This rail edges the cargo deck on each side of a delivery robot, at hand height, where people brush past it. It runs between two corner fittings 410 mm apart. Each fitting is a 20 mm cube with its outer edges rounded to 17 mm. It has a 4 mm wall and a countersunk hole for an M5 x 16 screw on the rail's axis, 10 mm from the inner faces.

The deck is a 3 mm plate that reaches 5 mm past the rail's inner face. Its top lies level with the rail's axis. A soft 4 mm strip on top of the plate has to be squeezed to 3 mm.

The deck may press down with 300 N spread along the rail. It stands in rain and sun. Yearly need: 20.

The deck edge needs a groove and passers-by need a round edge, and one stock section offers both: 20 mm profile in 6063-T6 with a 17 mm quarter round and two slots. Mounted with the round up and out, it continues the line of the corner fittings, and one slot faces the deck.

That slot is 6 mm high and centred on the axis. The 3 mm plate lies on its lower lip, with its top on the axis, and 3 mm remain above for the strip. The lip is 2 mm thick and takes the load in compression: 300 N over 410 x 2 mm is 0.4 MPa. Behind it, a slanting web 1.4 mm thick ties it to the core. The load bears 5.5 mm to the side of the web's root and bends it with 300 / 410 x 5.5 = 4 N mm per mm of length, which is 12 MPa. The bar as a whole bends more: 300 x 410 / 8 = 15 400 N mm on a section modulus of about 550 mm3 is 28 MPa. 6063-T6 yields at 170 MPa or more, so both hold.

The bar is sawn to 410 mm. The 4.2 mm core hole is tapped M5, 14 mm deep at both ends. The screws reach 12 mm past the fitting's wall, so they clamp before they bottom.

CAD program (FreeCAD, mm):

```python
"""Top side rail."""

import FreeCAD as App
import Part
from FreeCAD import Vector


def mirrored(half):
    """A whole outline from its half at +x."""
    return half + [(-p[0], *p[1:]) for p in reversed(half) if p[0]]


PROFILE, PROFILE_ROUND, PROFILE_CORE = 20, 17, 4.2
SLOT = mirrored([(3, 10), (3, 8), (6, 8), (6, 7), (3, 4)])
END_THREAD = 14
FRONT = -100
REAR = 350
BODY_L = REAR - FRONT
SIDE_L = BODY_L - 2 * PROFILE


def outline(corners):
    """A rectangular face through (x, y, corner radius) points, counter-clockwise from +x +y."""
    arcs = []
    for i, (x, y, radius) in enumerate(corners):
        center = Vector(x - radius if x > 0 else x + radius, y - radius if y > 0 else y + radius, 0)
        arcs.append(Part.makeCircle(radius, center, Vector(0, 0, 1), 90 * i, 90 * (i + 1)))
    edges = []
    for i, arc in enumerate(arcs):
        following = arcs[(i + 1) % len(arcs)]
        edges += [arc, Part.makeLine(arc.Vertexes[-1].Point, following.Vertexes[0].Point)]
    return Part.Face(Part.Wire(edges))


def profile_section(quarter_round):
    """Four slots, or two slots and a round corner toward +x +y."""
    half = PROFILE / 2
    section = outline([(half, half, PROFILE_ROUND if quarter_round else 1), (-half, half, 1), (-half, -half, 1), (half, -half, 1)])
    slot = Part.Face(Part.makePolygon([Vector(x, y, 0) for x, y in SLOT + SLOT[:1]]))
    for turn in (90, 180) if quarter_round else (0, 90, 180, 270):
        section = section.cut(slot.rotated(Vector(0, 0, 0), Vector(0, 0, 1), turn))
    core = Part.Face(Part.Wire(Part.makeCircle(PROFILE_CORE / 2)))
    return section.cut(core).Faces[0]


length = SIDE_L

bar = profile_section(True).extrude(Vector(0, 0, length))
bar = bar.cut(Part.makeCylinder(5 / 2, END_THREAD))
bar = bar.cut(Part.makeCylinder(5 / 2, END_THREAD, Vector(0, 0, length - END_THREAD)))

result = bar
Part.show(result)
```
